- Pivot for the lever that ends a robot's swivel travel. The lever swings 40° either way until its heel lies on the turret's wall.
- Datum: upper face of a boss on the iron turret. The boss is 37 mm thick, has a reamed 25 mm through hole, and can be reached from below.
- The lever lies on that face. It is 25 mm thick with a 30.4 mm bore, and must swing freely but not lift off.
- Worst load: the swivel drive pushes with its peak 14.5 kN m against the stop. Tip and heel forces together put about 64 kN sideways on the pivot, at half the lever's thickness.
- Outdoors of the seals: dust and splashes.
- Must come out for service. 300 a year.

Bending settles the material. The load acts 12.5 mm above the boss, so the pin sees 64 kN × 12.5 mm = 800 N m where it enters the hole. On the 24.95 mm shank that is about 525 MPa. Plain C45 would yield; 42CrMo4, hardened and tempered to 34 HRC, keeps a margin. The pin is turned, then ground.

The lever turns on a 30 mm journal. Its step down to the shank is a shoulder that seats on the boss. A 42 mm head keeps the lever down and leaves it 0.6 mm of play.

The shank is a sliding fit, so the pin can be taken out. It ends 2 mm inside the boss: a washer below bears on the iron, and a screw in the M12 thread pulls the shoulder tight. An impact at full swivel speed is still to be tested.

The model, in CadQuery:

```python
"""Stop pin."""

import math
import cadquery as cq

SLIP = 0.05  # clearance of spigots, taken off the shaft

S_SEAT = 283
STOP_PIVOT = (335, 0, 320)
STOP_PIN_D = 30
STOP_SHANK = 25
STOP_LEVER_THICK, STOP_PIN_END = 25, S_SEAT + 2 - STOP_PIVOT[2]
HEAD_D, HEAD_THICK = 42, 6.4

# M12 tapped hole in the end of the shank
TAP_D, TAP_PITCH, TAP_DEPTH = 12, 1.75, 26
core = round(TAP_D - TAP_PITCH + 0.01, 1) / 2
deep = TAP_DEPTH + 3 * TAP_PITCH  # how deep the drill's full diameter goes
point = core / math.tan(math.radians(59))

pin = (
    cq.Workplane("XY", origin=(0, 0, STOP_PIN_END))
    .circle((STOP_SHANK - SLIP) / 2)
    .extrude(-STOP_PIN_END)
    .faces("<Z")
    .edges()
    .chamfer(1)
    .faces(">Z")
    .workplane()
    .circle(STOP_PIN_D / 2)
    .extrude(STOP_LEVER_THICK + 0.6)
    .faces(">Z")
    .workplane()
    .circle(HEAD_D / 2)
    .extrude(HEAD_THICK)
    .faces(">Z")
    .edges()
    .chamfer(2)
)

# The metal that the tapped hole takes away
tapped_hole = (
    cq.Workplane("XZ", origin=(0, 0, STOP_PIN_END))
    .polyline([
        (0, 0),
        (TAP_D / 2, 0),
        (TAP_D / 2, TAP_DEPTH),
        (core, TAP_DEPTH),
        (core, deep),
        (0, deep + point),
    ])
    .close()
    .revolve(360, (0, 0), (0, 1))
)

result = pin.cut(tapped_hole)
```
